A sheet-steel upright, a lipped channel 100 mm wide and 58 mm deep in 2.5 mm wall, has to be joined to the deck of a bench stand so that a buyer can screw it down. With the channel centred on the datum, the deck offers four M8 threads at 36 mm along the channel's depth and 130 mm across its width, for screws with 14 mm heads. The flat deck ends 31 mm from the datum on the outer side and 86 mm to either side across. A wheel puts 200 N down on the upright, 101 to 124 mm to the inner side of the datum, and 110 N outward at 395 mm above the joint. Indoor use; 6,000 a year.

A flat plate of 3 mm S235, 60 × 158 mm, laser cut, welded under the channel and powder coated with it. It stands only 1 mm proud of the channel front and back, so the weld beads go inside. Across the width it reaches 29 mm past each side, and the screws stand there in the open with 8 mm between head and channel.

The four 9 mm holes give M8 screws 0.5 mm all round, enough to start every thread by hand. Corners are rounded to 3 mm.

The outward pull makes 43 N m at the joint, and the weight takes back at least 200 N × 101 mm = 20 N m. Over a 36 mm screw pitch the rest is a couple of about 650 N, shared by two screws in each row. The plate bends under it and is the springiest piece of the frame. I estimate that it yields at about 200 N of pull, which leaves margin over 110 N but not for centres tightened with a spanner.

CAD program (FreeCAD, mm):

```python
"""Foot plate."""

import FreeCAD as App
import Part
from FreeCAD import Vector

T = 3
DECK_PITCH = 36
DECK_ROWS = 130
PLATE_L, PLATE_W, PLATE_R, PLATE_HOLE = 60, 158, 3, 9

plate = Part.makeBox(PLATE_L, PLATE_W, T, Vector(-PLATE_L / 2, -PLATE_W / 2, 0))
upright = [
    e for e in plate.Edges
    if abs(e.Vertexes[0].Z - e.Vertexes[-1].Z) > T / 2
]
plate = plate.makeFillet(PLATE_R, upright)

holes = [
    Part.makeCylinder(PLATE_HOLE / 2, T + 2, Vector(x, y, -1))
    for x in (-DECK_PITCH / 2, DECK_PITCH / 2)
    for y in (-DECK_ROWS / 2, DECK_ROWS / 2)
]

result = plate.cut(holes)
Part.show(result)
```
